- Job: the rims and bridge of an eyeglasses frame. It holds two lenses and carries two nose pads and two end pieces that lead to the temples.
- Datum: crown of the front face's 320 mm bow on the midline, 1.5 mm behind the foremost point of the bridge. x sideways, y back, z up from the lowest point of the rims.
- Lenses: 54.5 × 36.4 mm over the 120° V edge, 2 mm thick, base 2 (curved on a 265 mm radius). Each has its crown at x ±36, z 22, the ridge of its V at y 4.5 above and below that, and is turned 6.5° to follow the face. They must be changeable on an optician's heater.
- Nose pads: flat seats 18 × 4.6 mm, centred at x ±10.8, y 4.2, z 21.9, leaning 22.3° from vertical.
- End pieces: flat seats at y 11.2, from x 66.9 to 72.5 and z 33 to 44, both sides.
- Load: 1.1 N outward on each temple tip, at y 150.5.
- Look: tortoiseshell right through, polished. Skin and sweat.
- 2,000 a year, on a router, without moulds.

The through pattern and the heater both point to cellulose acetate sheet. An 8 mm blank is curved hot first, then milled from front and back, so bending can't distort the lens grooves. The face bows on a 320 mm radius, which brings the corners back toward the end pieces. The rims are 5 mm deep. If the 5 mm high upper rim took the whole moment of 160 N mm, it would see about 8 MPa, against a strength near 30.

Each opening has a V groove 0.6 mm deep, into which the lens snaps while the rim is warm. Opening corners have radii of 6 mm or more, so a cutter of 4 mm radius can follow them.

The pad rebates are 1 mm deep, below the 0.8 mm round of the rim's edge, so each seat is flat across its full width. The end rebates run out at the top, bottom and outer side, and leave a shoulder inboard that locates the block. The bridge has a bump 1.5 mm proud.

CAD program (build123d, mm):

```python
"""Front."""

from math import atan2, cos, degrees, radians, sin, sqrt, tan
from build123d import *

HALF = 145 / 2
BOW_R, RIM_T = 320, 5
BUMP, BUMP_R, BUMP_BLEND = 1.5, 9, 10
JOINT = 20.5  # the end pieces meet the temples here, and stop them
END_T = 3.5
OUTER_R, EDGE_R, WINDOW_R = 1.5, 0.8, 0.5  # rounds: outer side of end piece and temple, other edges, lens openings
HEIGHT, END_H = 44, 11
NOSE_FOOT, NOSE_TOP = (16.5, 2), (4, 32.5)
OUTLINE = [(5, 40, 8), (10, 42.5, 8), (40, HEIGHT, 400), (HALF, HEIGHT, OUTER_R), (HALF, HEIGHT - END_H, OUTER_R), (66.5, HEIGHT - END_H, 2.5),
           (64.5, 2.5, 11), (48, 0, 80), (32, 0, 80), (*NOSE_FOOT, 10), (*NOSE_TOP, 5)]
WINDOW = [(7, 37.5, 6), (40, 39, 400), (63, 39, 6), (60.5, 6, 8), (48, 4, 60), (32, 4, 60), (20, 5.5, 7)]
SEAT, SEAT_PLAY = 1, 0.05  # depth; room at each end of a pad
END_ROOT = 5.6  # width of the face by which an end piece is cemented
PAD_Z = 21
PAD_L = 18
PAD_W = 4.6
LENS_T = 2
LENS_X, LENS_Z, WRAP = 36, 22, 6.5  # its centre, and the angle by which it follows the bow
GROOVE_SINK = 2.5
GROOVE_R, GROOVER_R = 450, 4  # the groove curves with the lens: the radius on which its cutter travels, and that cutter's own radius
GROOVE, BEVEL = 0.6, 120
PIVOT_OFF = 2.5
PIVOT = Vector(HALF - END_T - PIVOT_OFF, JOINT, HEIGHT - END_H / 2)
NOSE_ANGLE = degrees(atan2(NOSE_FOOT[0] - NOSE_TOP[0], NOSE_TOP[1] - NOSE_FOOT[1]))
LENS_PLANE = Pos(LENS_X, BOW_R - sqrt((BOW_R - GROOVE_SINK) ** 2 - LENS_X**2), LENS_Z) * Rot(0, 0, WRAP) * Location(Plane.XZ)


def rounded(corners, close=False):
    """Straights between the corners, and at each an arc of its radius."""
    return FilletPolyline(*[c[:-1] for c in corners], radius=[c[-1] for c in (corners if close else corners[1:-1])], close=close)


def border(faces):
    """The edges round a patch of faces."""
    edges = [e for f in faces for e in f.edges()]
    return [e for e in edges if edges.count(e) == 1]


def handed(part, side):
    return part if side > 0 else part.mirror(Plane.YZ)


def bow_y(x, depth=0):
    return BOW_R - sqrt((BOW_R - depth) ** 2 - x * x)


def at_pad(side):
    """The middle of a pad's seat, with x across the rim toward the lens."""
    lean = radians(NOSE_ANGLE)
    x = NOSE_FOOT[0] - (PAD_Z - NOSE_FOOT[1]) * tan(lean) + PAD_W / 2 * cos(lean)
    return Pos(side * x, bow_y(x, RIM_T) - SEAT, PAD_Z + PAD_W / 2 * sin(lean)) * Rot(0, 90 - side * (90 + NOSE_ANGLE), 0)


def pad_seat(side):
    with BuildPart() as seat:
        Box(1.5 * PAD_W, RIM_T, PAD_L + 2 * SEAT_PLAY, align=(Align.CENTER, Align.MIN, Align.CENTER))
    return at_pad(side) * seat.part


def end_seat(side):
    with BuildPart() as seat:
        with Locations((HALF - END_ROOT, bow_y(HALF - END_ROOT, RIM_T) - SEAT, PIVOT.Z)):
            Box(END_H, JOINT, 2 * END_H, align=(Align.MIN, Align.MIN, Align.CENTER))
    return handed(seat.part, side)


def bow(depth):
    """In plan, all that lies more than depth behind the front face, with the bump at the bridge."""
    with BuildSketch() as plan:
        with Locations((0, BOW_R)):
            Circle(BOW_R - depth)
        Rectangle(3 * HALF, 4 * JOINT, mode=Mode.INTERSECT)
        with Locations(Pos(0, depth - BUMP + BUMP_R) * Rot(0, 0, 90)):
            Circle(BUMP_R)
        fillet(plan.vertices().filter_by_position(Axis.X, -BUMP_R, BUMP_R), BUMP_BLEND)
    return plan.sketch


def outline():
    with BuildSketch() as elevation:
        with BuildLine():
            rounded(OUTLINE + [(-x, z, r) for x, z, r in OUTLINE[::-1]], close=True)
        make_face()
    return elevation.sketch


def window(side):
    with BuildSketch() as opening:
        with BuildLine():
            rounded([(side * x, z, r) for x, z, r in WINDOW], close=True)
        make_face()
    return opening.sketch


def groove_line(out, ahead=0, count=6):
    """Points along each edge of a lens opening, in the plane of the lens: so far outside it, and so far ahead of the groove's apex."""
    with BuildLine(mode=Mode.PRIVATE) as opening:
        rounded([((x - LENS_X) / cos(radians(WRAP)), z - LENS_Z, r) for x, z, r in WINDOW], close=True)
    spots = [[(e @ (k / count), (e % (k / count)).rotate(Axis.Z, 90)) for k in range(count + 1)] for e in opening.wire().order_edges()]
    return [[p + way * out + (0, 0, ahead - (p + way * (GROOVE - GROOVER_R)).X ** 2 / (2 * GROOVE_R)) for p, way in edge] for edge in spots]


def bevel(ridge):
    """The V round a lens, whose apex lies ridge outside the opening."""
    rings = [groove_line(ridge - abs(z) / tan(radians(BEVEL / 2)), z) for z in (-LENS_T, 0, LENS_T)]
    back, front = ([[(p.X, p.Y, z) for p in edge] for edge in rings[0]] for z in (-RIM_T, RIM_T))
    return LENS_PLANE * Solid.make_loft([Wire([Edge.make_spline(edge) for edge in ring]) for ring in (back, *rings, front)], ruled=True)


def front_body():
    """Rims and bridge, before grooves and rebates are cut."""
    with BuildPart() as front:
        extrude(bow(0) - bow(RIM_T), 2 * HEIGHT, both=True)
        with BuildSketch(Plane.XZ):
            add(outline())
        extrude(amount=JOINT, both=True, mode=Mode.INTERSECT)
        fillet(border([f for f in front.faces() if abs(f.normal_at().Y) < 1e-6]), EDGE_R)
        with BuildSketch(Plane.XZ):
            add([window(1), window(-1)])
        extrude(amount=JOINT, both=True, mode=Mode.SUBTRACT)
        fillet([e for f in front.faces() for w in f.inner_wires() for e in w.edges()], WINDOW_R)
    return front.part


with BuildPart() as front:
    add(front_body())
    for side in (1, -1):
        add([handed(bevel(GROOVE), side), pad_seat(side), end_seat(side)], mode=Mode.SUBTRACT)

result = front.part
```
